On a ball screw's 10 mm journal, an M10 × 1 lock nut clamps the inner rings of two bearings. The nut cannot reach them itself, because a fixed retaining plate, 3 mm thick with an 18 mm hole, lies on the outer rings. We want a part to carry the clamping force from nut to ring.

Take the top face of the upper inner ring as datum. The plate's top is 3 mm above it. The ring's face is 13.8 mm across, and the nut is 16 mm across flats. The part turns with the screw at up to 1,800 rpm and passes on up to 500 N of thrust beyond the nut's preload. Clean and dry. 600 a year.

The part only carries compression between two flat faces, so a plain turned sleeve is enough. I take 303, which turns cleanly and needs no plating that would disturb the end faces.

The length is 4 mm, so the lock nut turns 1 mm clear of the fixed plate. The outside is 13.5 mm. That stays within the inner ring's 13.8 mm face, so the sleeve cannot touch the outer ring, and it clears the plate's hole by 2.25 mm. The bore is 10.1 mm, to slide over the journal and its thread.

Both outer edges are eased by 0.3 mm, which leaves about 50 mm² of end face. At 500 N that is 10 MPa. The faces must be parallel, or the nut would tilt the bearings.

The part in CadQuery (millimetres):

```python
"""Bearing spacer."""

import cadquery as cq

LEAD_IN = 0.3
THRUST_BORE = 10
SPACER_D = 13.5
SPACER_L = 4

SPACER_BORE = THRUST_BORE + 0.1

# a plain bush with both outer edges eased
spacer = (
    cq.Workplane("XY")
    .circle(SPACER_D / 2)
    .extrude(SPACER_L)
    .edges("%CIRCLE")
    .chamfer(LEAD_IN)
    .faces("<Z")
    .workplane()
    .hole(SPACER_BORE)
)

result = spacer
```
